Near each end of a gantry axis, an inductive switch must see steel once the machine has run about 10 mm too far, and must go on seeing it for another 65 mm, until the shock absorber is fully pressed in. The switch is 12 mm across. Its face travels along a guide rail, 14.5 mm off the rail's front, and it senses steel reliably at 2 to 3 mm.

The rail is held by M8 screws 99.75 mm apart, and the switch travels along their line. Their heads sit in recesses in the rail's front, 15 mm across and 8.5 or 11.5 mm deep. The steel's leading edge must lie 35 mm before the first screw. Fixed and moving parts leave a free band of 15 mm on one side of that line and 17 mm on the other. 200 a year, indoors.

The rail is hardened, so new holes in it are unwelcome. The cam borrows two of the rail's own screws, replaced by longer ones, and needs no fixing of its own.

Those screws set its length: 35 mm from the leading edge to the first, 99.75 mm to the second, and about 20 mm beyond, 155 mm in all. That covers the 65 mm of overrun with plenty left.

A 12 mm thickness leaves 2.5 mm to the switch. It also takes counterbores 6.2 mm deep, for low-head M8 screws with heads 5 mm high, so the heads stay below the sensed face and 5.8 mm of steel remains under them. At 20 mm wide it overlaps the 12 mm switch by 4 mm on each side and keeps 5 mm from the nearest neighbour.

Ordinary heads, 8 mm high, would need counterbores 8.5 mm deep and leave only 3.5 mm, which is too thin. The steel under a head spans the rail's own 15 mm recess, so nothing backs it under the 13 mm head. A fully tightened 8.8 screw pulls about 17 kN, which at 3.5 mm is 17,000 / (π × 13 × 3.5) = 119 MPa in shear. S235 yields at about 136 MPa in shear and 235 MPa in bending. The pull acts about 2 mm inside the recess's edge, so bending there adds roughly 6 × 17,000 × 2 / (π × 15 × 3.5²) = 353 MPa. At 5.8 mm the shear is 72 MPa and the bending 129 MPa, together √(129² + 3 × 72²) = 179 MPa, which holds. Low heads are also tightened less than that.

The first head passes the switch within the 65 mm. Bare, it would lie 3.7 mm away with a socket in its middle, beyond the reliable range. So once that screw is tight, a steel disc 14.8 mm across and 1 mm thick is bonded over its head with retaining compound. The disc lies 2.7 mm from the switch and is wider than its face, so the steel goes on. To reach the screw again, the disc is drilled, levered out and replaced. The second head lies 135 mm from the leading edge, where the switch never comes, and stays bare.

Bright S235 bar already has the right section and is magnetic. It is sawn, counterbored and zinc-plated.

The model, in build123d, shows the cam without its disc:

```python
"""Limit cam."""

import math
from functools import cache
from build123d import *

LOW = (Align.CENTER, Align.CENTER, Align.MIN)
CLEAR = {4: 4.5, 5: 5.5, 6: 6.6, 8: 9, 10: 11, 12: 13.5, 16: 18, 20: 22}
COUNTERBORE = {4: (8, 4.5), 5: (10, 5.5), 6: (11, 6.5), 8: (15, 8.5), 10: (18, 10.5)}  # across, deep
MODULE = 2
TOOTH = math.pi * MODULE
RAIL_TEETH = 127
RAIL_STEP = RAIL_TEETH * TOOTH
RAIL_PITCH = RAIL_STEP / 8
CAM_L, CAM_W, CAM_T, CAM_LEAD = 155, 20, 12, 35  # CAM_LEAD is from its switching edge to its first screw
CAM_SINK = 6.2  # a low M8 head of 5, the steel disc of 1 that hides the first one from the switch, and 0.2 to spare


def sunk(d, depth=None):
    """A counterbored clearance hole for a cap screw at each current location."""
    CounterBoreHole(CLEAR[d] / 2, COUNTERBORE[d][0] / 2, depth or COUNTERBORE[d][1])


CAM_HOLES = [(0, 0), (RAIL_PITCH, 0)]


@cache
def make_limit_cam():
    with BuildPart() as cam:
        with Locations((CAM_L / 2 - CAM_LEAD, 0)):
            Box(CAM_L, CAM_W, CAM_T, align=LOW)
        with Locations(*[(x, y, CAM_T) for x, y in CAM_HOLES]):
            sunk(8, CAM_SINK)
    return cam.part


result = make_limit_cam()
```
